A racing quadcopter carries its battery strapped against the underside of its chassis plate, and lands on it. Something must go between the two.

- Battery: soft lithium pack, 30 x 58 x 13.5 mm, 46 g. Its long edges are rounded to 3 mm, so the flat of its back is 24 mm wide.
- Plate: flat glass-epoxy, 37 mm wide at the middle, with cut slots and with screw heads 0.1 mm below its surface.
- One 12 mm strap goes round both, across the middle.
- The pack must not slide in hard turns or crashes, nor be dented by edges or screws when the craft lands on it.
- Packs are changed after every flight; this part stays on the craft.
- 200 pieces a year.

Foam does both jobs: squeezed by the strap it grips the pack, and on landing it spreads the blow. Two narrow strips would grip as well, but would let the pack bend in between, over slots and screws. One pad therefore backs the whole length.

It is 58 mm long like the pack and 26 mm wide, which covers the 24 mm flat with 1 mm over on each side. A thickness of 4 mm leaves room to squeeze before the pack feels an edge of the plate. Corners of 3 mm radius are less likely to be picked up and peeled when packs are changed.

The foam comes as self-adhesive sheet, so it stays on the plate and needs no other fastening. Laser cutting needs no cutting die for 200 pieces a year.

The part in OpenSCAD (millimetres):

```openscad
// Battery grip. One cushion over the whole of the battery's back.

$fn = 96;

grip = [26, 58, 4];
grip_r = 3;

linear_extrude(grip[2])
    offset(r = grip_r)
        square([grip[0] - 2 * grip_r, grip[1] - 2 * grip_r], center = true);
```
